- Carries a servo's gear train above its motor; 30,000 a year.
- Datum: case base and centre, X toward the lead. Seams at Z 17.8 (shell recess 39.3 x 19.3, 1.15 deep) and Z 24.1 (cover).
- Motor at X -10: face Z 20.3, boss 5 x 1, M1.6 holes at Y ±5.5, pinion 3.8 across up to Z 23.5.
- Gear 1 at X -1: wheel 15.3 across, Z 21.9 to 22.9, fitted from above. Its pin's bush is 4.5 across, with a flange seated at Z 21.5.
- Gear 2 at X -10.5: 2 mm pin, thrust face Z 27.2, 7.6 mm bore below it down to Z 23.4.
- Output at X 10: 6 mm bearing bore, Z 23.4 to 26.4, 245 N radially with the horn stalled.
- Sensor below the output: 10 x 10 x 5, 3 mm shaft, screws at Y ±6.8.
- Screws: 2 mm at (±17.75, ±7.75), 1.7 mm at (3.1, ±8). Cover spigot 3.2 mm at (17.75, 7.75).

So many seats on one piece call for moulding, and the bearing load for glass-filled nylon. A 1.2 mm floor separates motor and gears.

Gear 2's pin stands directly over the motor pinion, so a hollow tower roofs the pinion at Z 23.8 and holds the pin above. The tower is cut back on a 7.8 mm radius about gear 1, which lets that wheel drop past and opens the window for its mesh. About 0.65 mm remains beside the pin. The mould's core shuts off this window through the floor, so no slide is needed.

The output's journal is 6 mm outside with a 3.4 mm way for the sensor shaft. At 245 N, acting 1.5 mm above its foot, it bends at about 19 MPa. Three 1 mm ribs brace its pedestal.

The spigot's slot has 0.02 mm play across but 0.3 mm extra length toward gear 2's pin, so shrinkage doesn't strain the cover.

CAD program (FreeCAD, mm):

```python
"""Gear deck."""

import FreeCAD as App
import Part
from FreeCAD import Vector
import math

LENGTH = 40.5
WIDTH = 20.5
CORNER_R = 0.8
DECK_Z = 17.8
COVER_Z = 24.1
WALL, SEAM_WALL, INSIDE_R = 1.2, 1.5, 0.4
DRAFT, SKIN_DRAFT = 0.6, 1.0
LEAD_IN, PLAY = 0.3, 0.1
OUTPUT_X, MIDDLE_X = 10.0, -1.0  # all four axes are centred on their places by tuning the moulds' pins
MOTOR_X, TOWER_X = -10.0, -10.5  # gear 2 stands back from the motor's axis, so that gear 1 drops in past its tower
CASE_SCREW_X = 17.75
CASE_SCREW_Y = 7.75
CASE_SCREWS = [(sx * CASE_SCREW_X, sy * CASE_SCREW_Y) for sx in (1, -1) for sy in (1, -1)]
CASE_HOLE_D = 2.2
POST_D = 4.0
TOP_SCREW_D = 1.7
TOP_SCREWS = [(3.1, 8.0), (3.1, -8.0)]
TOP_HOLE_D, TOP_PILOT_D = 1.85, 1.35
MOTOR_SCREW_D = 1.6
MOTOR_SCREW_Y = 5.5
SENSOR_SCREW_Y = 6.8
RIB_W = 1.0
SPIGOT_AT, SPIGOT_D, SPIGOT_H, SPIGOT_DRAFT = CASE_SCREWS[0], 3.2, 1.0, 3
SPIGOT_PLAY, SPIGOT_FLOAT = 0.02, 0.3  # across the slot, and along it for the two mouldings' shrinkage
SPIGOT_WAY = math.degrees(math.atan2(SPIGOT_AT[1], SPIGOT_AT[0] - TOWER_X))
RIM = 0.6
REBATE_R = 1.3
TONGUE_H = 0.9
FLOOR_Z = 20.3  # underside of the deck's floor
TOWER_D, TOWER_NECK_D, TOWER_ROOF_Z, WHEEL_ROOM = 7.0, 5.0, 23.8, 0.15
PEDESTAL_D = 7.6  # under the lower bearing's inner ring
MOTOR_BOSS_D = 5.0
SENSOR_W = 10.0
SENSOR_H = 5.0
SENSOR_SHAFT_D = 3.0
SENSOR_Z = FLOOR_Z - PLAY
LUG_T = 1.5
LOWER_BEARING = {"bore": 6, "width": 3}
WHEEL_1 = {"module": 0.3, "count": 50, "shift": -0.4, "topped": 0.06}
WHEEL_1_T = 1.0
WHEEL_2_T = 1.5
WHEEL_3_T = 3.2
GEAR_GAP = 0.5
OUTPUT_GAP = 0.4
PINION_1_L = WHEEL_2_T + 2 * GEAR_GAP
PINION_2_L = WHEEL_3_T + GEAR_GAP
PINION_3_L = 3.9
PRESS, LIGHT_PRESS = 0.03, 0.01
BELL_T = 1.6
PIN_D = 2.0
TOWER_SEAT_D = PIN_D - LIGHT_PRESS
DECK_BUSH_D = 4.5
DECK_FLANGE_T = 0.4
GEAR_1_Z = FLOOR_Z + WALL + DECK_FLANGE_T
GEAR_2_Z = GEAR_1_Z + WHEEL_1_T + GEAR_GAP
GEAR_3_Z = GEAR_1_Z + WHEEL_1_T + PINION_1_L
GEAR_3_TOP = GEAR_3_Z + PINION_3_L + WHEEL_3_T
TOWER_Z = GEAR_3_TOP - PINION_2_L - BELL_T
OUTPUT_Z = GEAR_2_Z
TOWER_PIN_Z, TOWER_BORE = TOWER_ROOF_Z + 0.8, MOTOR_BOSS_D + PLAY
JOURNAL_TOP = OUTPUT_Z + LOWER_BEARING["width"] - PLAY


def tip_d(teeth):
    return teeth["module"] * (teeth["count"] + 2 + 2 * teeth["shift"]) - teeth["topped"]


def peg(d, start, end, places=((0, 0),), taper=DRAFT):
    """A round boss, d across at height start, that narrows by its draft toward height end."""
    height = abs(end - start)
    r, narrow = d / 2, d / 2 - height * math.tan(math.radians(taper))
    way = Vector(0, 0, math.copysign(1, end - start))
    if taper:
        return [Part.makeCone(r, narrow, height, Vector(x, y, start), way) for x, y in places]
    return [Part.makeCylinder(r, height, Vector(x, y, start), way) for x, y in places]


def arc_outline(arcs, radius, z):
    """A closed wire of arcs, each given by its centre and its two angles, joined by straight lines."""
    bends = [Part.makeCircle(radius, Vector(x, y, z), Vector(0, 0, 1), a, b) for x, y, a, b in arcs]
    edges = []
    for bend, following in zip(bends, bends[1:] + bends[:1]):
        edges += [bend, Part.makeLine(bend.Vertexes[-1].Point, following.Vertexes[0].Point)]
    return Part.Wire(edges)


def rectangle(length, width, radius, z):
    x, y = length / 2 - radius, width / 2 - radius
    if radius:
        return arc_outline([(x, y, 0, 90), (-x, y, 90, 180), (-x, -y, 180, 270), (x, -y, 270, 360)], radius, z)
    corners = [Vector(x, y, z), Vector(-x, y, z), Vector(-x, -y, z), Vector(x, -y, z)]
    return Part.makePolygon(corners + corners[:1])


def slab(length, width, radius, start, end, places=((0, 0),), taper=DRAFT):
    """A block with rounded corners, length by width at height start, that narrows by its draft toward height end."""
    inset = abs(end - start) * math.tan(math.radians(taper))
    wide = rectangle(length, width, radius, start)
    narrow = rectangle(length - 2 * inset, width - 2 * inset, radius - inset if radius else 0, end)
    block = Part.makeLoft([wide, narrow], True, True)
    return [block.translated(Vector(x, y, 0)) for x, y in places]


def slot(centres, d, start, end, place, angle, taper):
    """A block with round ends, their centres apart by centres, that narrows by its draft toward height end."""
    inset = abs(end - start) * math.tan(math.radians(taper))
    arcs = [(centres / 2, 0, -90, 90), (-centres / 2, 0, 90, 270)]
    block = Part.makeLoft([arc_outline(arcs, d / 2, start), arc_outline(arcs, d / 2 - inset, end)], True, True)
    block.rotate(Vector(0, 0, 0), Vector(0, 0, 1), angle)
    block.translate(Vector(place[0], place[1], 0))
    return block


def hole(d, mouth, end, places=((0, 0),), taper=0, lead_in=0):
    """A hole from height mouth to height end, with a lead-in chamfer at its mouth."""
    tools = peg(d, mouth, end, places, taper)
    if lead_in:
        tools += peg(d + 2 * lead_in, mouth, mouth + math.copysign(1.5 * lead_in, end - mouth), places, 45)
    return tools


def tongue(start, end):
    """Stands in the shell's rebate; its draft leads it in."""
    inset = RIM + PLAY
    return slab(LENGTH - 2 * inset, WIDTH - 2 * inset, REBATE_R, start, end, taper=10)


def corner_posts(start, end, d=POST_D):
    """Four posts round the case screws, which run into the walls; they are left out of a room."""
    places = [(x + math.copysign(1, x), y + math.copysign(1, y)) for x, y in CASE_SCREWS]
    return slab(d + 2, d + 2, d / 2, start, end, places)


def tray(mouth, floor, post_d=POST_D):
    """The room inside the deck, above or below its floor."""
    room = slab(LENGTH - 2 * SEAM_WALL, WIDTH - 2 * SEAM_WALL, CORNER_R, mouth, floor)[0]
    room = room.makeFillet(INSIDE_R, [e for e in room.Edges if abs(e.CenterOfMass.z - floor) < 0.01])
    return room.cut(corner_posts(floor, mouth, post_d))


def deck_posts(floor_top):
    """The tower over the motor pinion, which carries the pin of gear 2, and the lower bearing's pedestal. Both are cut back clear of wheel 1."""
    tower = peg(TOWER_D, floor_top, TOWER_ROOF_Z + WALL, [(TOWER_X, 0)])[0]
    neck = peg(TOWER_NECK_D, TOWER_ROOF_Z + WALL, TOWER_Z, [(TOWER_X, 0)])
    pedestal = peg(PEDESTAL_D, floor_top, OUTPUT_Z, [(OUTPUT_X, 0)])
    wheel = peg(tip_d(WHEEL_1) + 2 * WHEEL_ROOM, floor_top, TOWER_Z, [(MIDDLE_X, 0)], -DRAFT)
    return tower.fuse(neck + pedestal).cut(wheel)


floor_top, output, middle = FLOOR_Z + WALL, [(OUTPUT_X, 0)], [(MIDDLE_X, 0)]
sensor_screws = [(OUTPUT_X, side * SENSOR_SCREW_Y) for side in (1, -1)]
lug_seat, posts = SENSOR_Z - SENSOR_H + LUG_T, deck_posts(floor_top)

deck = slab(LENGTH, WIDTH, CORNER_R, DECK_Z, COVER_Z, taper=SKIN_DRAFT)[0]
deck = deck.makeChamfer(0.12, [e for e in deck.Edges if abs(e.CenterOfMass.z - COVER_Z) < 0.01])

# all that follows is inside
deck = deck.fuse(tongue(DECK_Z, DECK_Z - TONGUE_H)).removeSplitter()
deck = deck.cut(tray(DECK_Z - TONGUE_H, FLOOR_Z))
deck = deck.cut(tray(COVER_Z, floor_top, SPIGOT_D + 1.6))
deck = deck.fuse(posts.Solids).removeSplitter()

# the motor's pilot and screw holes, and the seats of the two pins
deck = deck.cut(hole(TOWER_BORE, FLOOR_Z, TOWER_ROOF_Z, [(MOTOR_X, 0)], SKIN_DRAFT, LEAD_IN))
deck = deck.cut(hole(MOTOR_SCREW_D + 0.2, floor_top, FLOOR_Z, [(MOTOR_X, side * MOTOR_SCREW_Y) for side in (1, -1)]))
deck = deck.cut(hole(TOWER_SEAT_D, TOWER_Z, TOWER_PIN_Z, [(TOWER_X, 0)], lead_in=0.1))
deck = deck.cut(hole(DECK_BUSH_D - PRESS, floor_top, FLOOR_Z, middle, lead_in=0.1))

# journal of the lower bearing, and three ribs to its pedestal
bore = LOWER_BEARING["bore"]
deck = deck.fuse(peg(bore, OUTPUT_Z, JOURNAL_TOP - LEAD_IN, output, 0)).removeSplitter()
deck = deck.fuse(peg(bore, JOURNAL_TOP - LEAD_IN, JOURNAL_TOP, output, 30)).removeSplitter()
for angle in (-90, 0, 90):
    rib = Part.makeBox(
        WIDTH / 2 - 1 - bore / 2,
        RIB_W,
        OUTPUT_Z - OUTPUT_GAP - floor_top,
        Vector(OUTPUT_X + bore / 2, -RIB_W / 2, floor_top),
    )
    rib.rotate(Vector(OUTPUT_X, 0, 0), Vector(0, 0, 1), angle)
    deck = deck.fuse(rib).removeSplitter()

# nest of the potentiometer, and the two bosses that its lugs are screwed down on
nest_w = SENSOR_W + 2
nest = Part.makeBox(nest_w, nest_w, 1.5, Vector(OUTPUT_X - nest_w / 2, -nest_w / 2, FLOOR_Z - 1.5))
deck = deck.fuse(nest).removeSplitter()
lugs = slot(WIDTH - 2 * SEAM_WALL + 0.4 - POST_D, POST_D, FLOOR_Z, lug_seat, output[0], 90, DRAFT)
deck = deck.fuse(lugs).removeSplitter()
deck = deck.cut(slab(SENSOR_W + 0.3, SENSOR_W + 0.3, 0, lug_seat, FLOOR_Z, output))
deck = deck.cut(hole(TOP_PILOT_D, lug_seat, FLOOR_Z + 0.5, sensor_screws, lead_in=0.1))
deck = deck.cut(hole(SENSOR_SHAFT_D + 0.4, FLOOR_Z, JOURNAL_TOP, output, DRAFT, LEAD_IN))

# bosses of the top screws, the holes at the corners, and the slot for the cover's spigot
deck = deck.fuse(peg(2 * TOP_SCREW_D, FLOOR_Z, DECK_Z, TOP_SCREWS)).removeSplitter()
deck = deck.cut(hole(TOP_HOLE_D + PLAY, COVER_Z, floor_top, TOP_SCREWS, DRAFT))
deck = deck.cut(hole(TOP_PILOT_D, floor_top, DECK_Z - TONGUE_H, TOP_SCREWS, lead_in=0.2))
deck = deck.cut(hole(CASE_HOLE_D, COVER_Z, DECK_Z - TONGUE_H, CASE_SCREWS))
spigot_end = COVER_Z - SPIGOT_H - 2 * PLAY
deck = deck.cut(slot(SPIGOT_FLOAT, SPIGOT_D + SPIGOT_PLAY, COVER_Z, spigot_end, SPIGOT_AT, SPIGOT_WAY, SPIGOT_DRAFT))

result = deck.removeSplitter()
Part.show(result)
```
